A rocker in a glass lifter's tilting head swings on a fixed 25 mm pin. This hub is its pivot barrel.

Distances from the head's middle plane, along the pin:
- The head's side plates have their inner faces at 67 mm on each side; the hub turns between them.
- Two rocker plates, each from 36 to 48 mm, are carried by the hub.
- A bronze bush goes into each end: 30 mm outside, 25 mm bore, 15 mm long.

The tilt cylinder can load the rocker with 62 kN, shared by both plates and square to the pin. Movement is slow, well under a full turn, in rain and dust, and a hirer may never grease it unless that is easy. The bushes must stay in line after the rocker is joined up. 150 a year.

Bush alignment decides how this is made. The hub is a thick S355 tube, turned near to size and welded into both rocker plates. Its 30 mm bore is then finished in one pass, after the weld has done its pulling.

It is 133 mm long, leaving 0.5 mm to each side plate. That puts the bushes as far apart as the head allows.

Each plate brings 31 kN, and the nearest bush's middle is 17 mm further out. The moment is 0.53 kN m. A tube of 45 mm outside and 30 mm bore has 7.2 cm³, so it sees about 73 MPa. The 7.5 mm wall also leaves enough steel for the welds and for a grease nipple's thread.

One 6 mm hole at mid-length takes that nipple. The space between the bushes fills with grease and feeds both from a single point.

CAD program (FreeCAD, mm):

```python
"""Rocker hub. Z runs along the pin from one end face; the head's middle plane lies at Z = 66.5."""

import FreeCAD as App
import Part
from FreeCAD import Vector

HEAD_Y = 67
ROCKER_HUB_D = 45
SMALL_BUSH_D = 30


def spin(*profile):
    """Revolves (radius, length) corners about the Z axis."""
    points = [Vector(r, 0, z) for r, z in profile]
    face = Part.Face(Part.makePolygon(points + points[:1]))
    return face.revolve(Vector(0, 0, 0), Vector(0, 0, 1), 360)


outside = ROCKER_HUB_D
bore = SMALL_BUSH_D
length = 2 * HEAD_Y - 1
greased = True

part = spin(
    (bore / 2 + 0.8, 0),
    (outside / 2 - 1, 0),
    (outside / 2, 1),
    (outside / 2, length - 1),
    (outside / 2 - 1, length),
    (bore / 2 + 0.8, length),
    (bore / 2, length - 0.8),
    (bore / 2, 0.8),
)
if greased:  # between the two bushes
    part = part.cut(Part.makeCylinder(6 / 2, outside, Vector(0, 0, length / 2), Vector(-1, 0, 0)))

result = part
Part.show(result)
```
